The toy's battery box is open at the front, where its control board lies, and needs closing. A status lamp on the board has to be seen from outside. The box is 49.6 by 82 mm with 4 mm corners. Depths count from the finished front. The box's edge is at 2 mm. The board is 1.6 mm thick, its front face must sit at 4.2 mm, and parts up to 1.6 mm high stand on that face. Behind it, four hollow pillars of the box end at 5.8 mm; they are bored 4.8 mm down to a floor at 9 mm, and the board has matching holes. They stand 7.5 mm to each side of the middle, 30.5 and 56.5 mm above the lower edge. Thread-forming screws, 2.2 by 8 mm, come through from behind, with their heads seated at 10.5 mm. Three slots for sockets, 6.2 to 6.7 mm wide, cut the box's lower wall at 17 mm spacing; close them up to the board. 30,000 a year.

The lamp calls for a clear part and the screws for a tough one. Clear polystyrene would crack round thread-forming screws, so I take smoke-tinted PC, which shows the lamp and hides most of the board.

It is a 2 mm pane, 0.1 mm inside the box's outline all round, with four stepped posts. Each is 6.2 mm thick up to the board's face at 4.2 mm, then about 4.6 mm thick through board and pillar. It ends at 8.7 mm, 0.3 mm short of the floor. So the screws pull the steps against the board and clamp it to the pillars, with no fixings of its own. About 2 mm stays free for the parts in front of it.

The pilot holes are about 2 mm wide and stop 1.8 mm from the front, so no screw comes through. Three short ribs fill the socket slots up to just below the board's back. Injection moulded: the cavity forms the pane, the core the posts.

The model, in FreeCAD:

```python
"""Box front. A smoky pane with the board's four posts. They end short of the floor in the box's pillars, so that the screws clamp the board."""

import math

import FreeCAD as App
import Part
from FreeCAD import Vector

GAP = 0.2  # the ribs stop this far short of the board's back
DRAFT = 0.6
BORE_DRAFT = 0.8
SHORT_SCREW = 8
PC_PILOT = 1.9
SCREW_BOSS = 4.6
SHELL = 2
BOARD = 1.6
BOX_HALF = 24.8
BOX_HEIGHT = 82
BOX_CORNER = 4
BAY_FLOOR = 11
CELL_PITCH = 15
BOX_SCREWS, BOX_SEAT = [(x * CELL_PITCH / 2, y) for x in (-1, 1) for y in (30.5, 56.5)], BAY_FLOOR - 0.5
CONTROL_BOARD_Z = 4.2
BOARD_TOP = CONTROL_BOARD_Z + BOARD
DC_JACK, SENSOR_JACK = (7, 3, 9.5), (5, 3.5, 14)  # height, barrel, barrel's length: DC 3.0 x 1.1, and a four-pole 3.5 mm jack; both are too thin to stay in a mains socket (EN IEC 62115)
SOCKETS = {"left": (-17, DC_JACK), "sensor": (0, SENSOR_JACK), "right": (17, DC_JACK)}  # x, kind


def rect(width, height, radius, at, z):
    x, y = width / 2, height / 2
    if not radius:
        corners = [(x, y), (-x, y), (-x, -y), (x, -y), (x, y)]
        return Part.makePolygon([Vector(at[0] + px, at[1] + py, z) for px, py in corners])
    arcs = []
    for i, (sx, sy) in enumerate([(1, 1), (-1, 1), (-1, -1), (1, -1)]):
        centre = Vector(at[0] + sx * (x - radius), at[1] + sy * (y - radius), z)
        circle = Part.Circle(centre, Vector(0, 0, 1), radius)
        arcs.append(Part.ArcOfCircle(circle, i * math.pi / 2, (i + 1) * math.pi / 2))
    edges = []
    for i, arc in enumerate(arcs):
        edges.append(arc.toShape())
        edges.append(Part.LineSegment(arc.EndPoint, arcs[(i + 1) % 4].StartPoint).toShape())
    return Part.Wire(edges)


def rect_prism(width, height, radius, at, start, end, draft=DRAFT):
    """A rectangular prism from height start to end, narrowing by the draft as it goes."""
    inset = abs(end - start) * math.tan(math.radians(draft))
    first = rect(width, height, radius, at, start)
    last = rect(width - 2 * inset, height - 2 * inset, max(radius - inset, 0), at, end)
    return Part.makeLoft([first, last], True, True)


def round_prism(diameter, at, start, end, draft=DRAFT):
    """A round prism from height start to end, narrowing by the draft as it goes."""
    length = abs(end - start)
    radius = diameter / 2
    return Part.makeCone(radius, radius - length * math.tan(math.radians(draft)), length,
                         Vector(at[0], at[1], start), Vector(0, 0, 1 if end > start else -1))


def pilot_hole(mouth, floor, at, diameter):
    """Cored for a thread-forming screw."""
    return round_prism(diameter + 0.1, at, mouth, floor, BORE_DRAFT)


def box_outline(inset, start, end, draft):
    return rect_prism(2 * (BOX_HALF - inset), BOX_HEIGHT - 2 * inset, BOX_CORNER - inset,
                      (0, BOX_HEIGHT / 2), start, end, draft)


top = BAY_FLOOR - SHELL - 0.3
piece = box_outline(0.1, SHELL, 0, 2)
added = []
for x, (_, barrel, _) in SOCKETS.values():
    added.append(rect_prism(barrel + 2.4, 1.6, 0, (x, 1.1), SHELL, BOARD_TOP - GAP))
holes = []
for at in BOX_SCREWS:
    added.append(round_prism(SCREW_BOSS + 1.6, at, SHELL, CONTROL_BOARD_Z))
    added.append(round_prism(SCREW_BOSS, at, CONTROL_BOARD_Z, top, 1))
    holes.append(pilot_hole(top, BOX_SEAT - SHORT_SCREW - 0.7, at, PC_PILOT))

piece = piece.multiFuse(added).removeSplitter()
result = piece.cut(holes).removeSplitter()
Part.show(result)
```
